This panel closes the back of a benchtop vacuum oven and lets air into its control bay. Positions are from the middle of the back, x to the right seen from behind, z up.

The cabinet is 600 mm wide and 485 mm high. Its edge flanges are 18 mm wide, with 2.7 mm pilot holes at x ±89 and ±267 on z ±233.5, and at x ±291 on z 0 and ±180.

Insulation fills x -277 to 163. The control bay lies from x 182 to 299. It has no fan, its wiring is rated for 105 °C, and no 12 mm finger may reach its mains terminals. The cord enters through an M16 gland at x 246, z -206.5, with a nut 24 mm across flats. An M5 earth stud sits at x 212, z -206.5. The panel is drawn back, on its cord and earth lead, when a fuse is changed. We need 300 a year.

A flat sheet is enough here, because the cabinet's flanges support it all round. It is 1.2 mm DC01 steel, punched and powder coated, 598 x 483 mm, which leaves 1 mm to the cabinet's edge on every side. Fourteen 4.2 mm holes match the flanges, so the panel can be drawn back once its screws are out.

The vents lie only over the control bay, since behind the rest of the panel there is insulation. There are 99 upright slots of 22 x 4 mm, nine across and eleven high. Together they open 99 x 84.6 = 8,400 mm², over a height of 377 mm, so warm air can leave high up while cool air enters below. At 4 mm wide they stop a finger.

All slots have one size, so one punch makes them. The webs between them are 3.5 mm wide, almost three times the sheet's thickness. The lowest row ends about 10 mm above the 16.3 mm gland hole, which leaves room for the gland's nut.

CAD program (build123d, mm):

```python
"""Rear panel, drawn flat about its middle: y is the brief's z, and the outer face is at z = SKIN. GLAND_Z and EARTH_Z are heights above the bench."""

from build123d import *

W = 600
H = 485
FOOT_H = 20
SKIN = 1.2
EDGE = 9
REVEAL = 1
CLEAR = 4.2
SCREW_PITCH_X, SCREW_PITCH_Z = 178, 180
VENT_X, VENT_SLOT, VENT_PITCH, VENT_COUNT = 246, (22, 4), (7.5, 35.5), (9, 11)
GLAND_Z, GLAND_HOLE = 56, 16.3
MID = FOOT_H + H / 2
EARTH_Z, EARTH_D = 56, 5
REAR_EARTH = 212
SUB, SIDES = Mode.SUBTRACT, (-1, 1)
REAR_SCREWS = [(i * SCREW_PITCH_X, j * (H / 2 - EDGE)) for j in SIDES for i in (-1.5, -0.5, 0.5, 1.5)]
REAR_SCREWS += [(i * (W / 2 - EDGE), j * SCREW_PITCH_Z) for i in SIDES for j in (-1, 0, 1)]


def rod(d, z0, z1, mode=Mode.ADD):
    with Locations((0, 0, (z0 + z1) / 2)):
        Cylinder(d / 2, abs(z1 - z0), mode=mode)


def holes(plane, points, d, reach=5):
    with Locations(plane), Locations(*points):
        rod(d, -reach, reach, SUB)


with BuildPart() as p:
    with BuildSketch():
        Rectangle(W - 2 * REVEAL, H - 2 * REVEAL)
        with Locations((VENT_X, 0)), GridLocations(*VENT_PITCH, *VENT_COUNT):
            SlotOverall(*VENT_SLOT, rotation=90, mode=SUB)
    extrude(amount=SKIN)
    holes(Plane.XY, REAR_SCREWS, CLEAR)
    holes(Plane.XY, [(VENT_X, GLAND_Z - MID)], GLAND_HOLE)
    holes(Plane.XY, [(REAR_EARTH, EARTH_Z - MID)], EARTH_D)  # for a flush stud under the paint

result = p.part
```
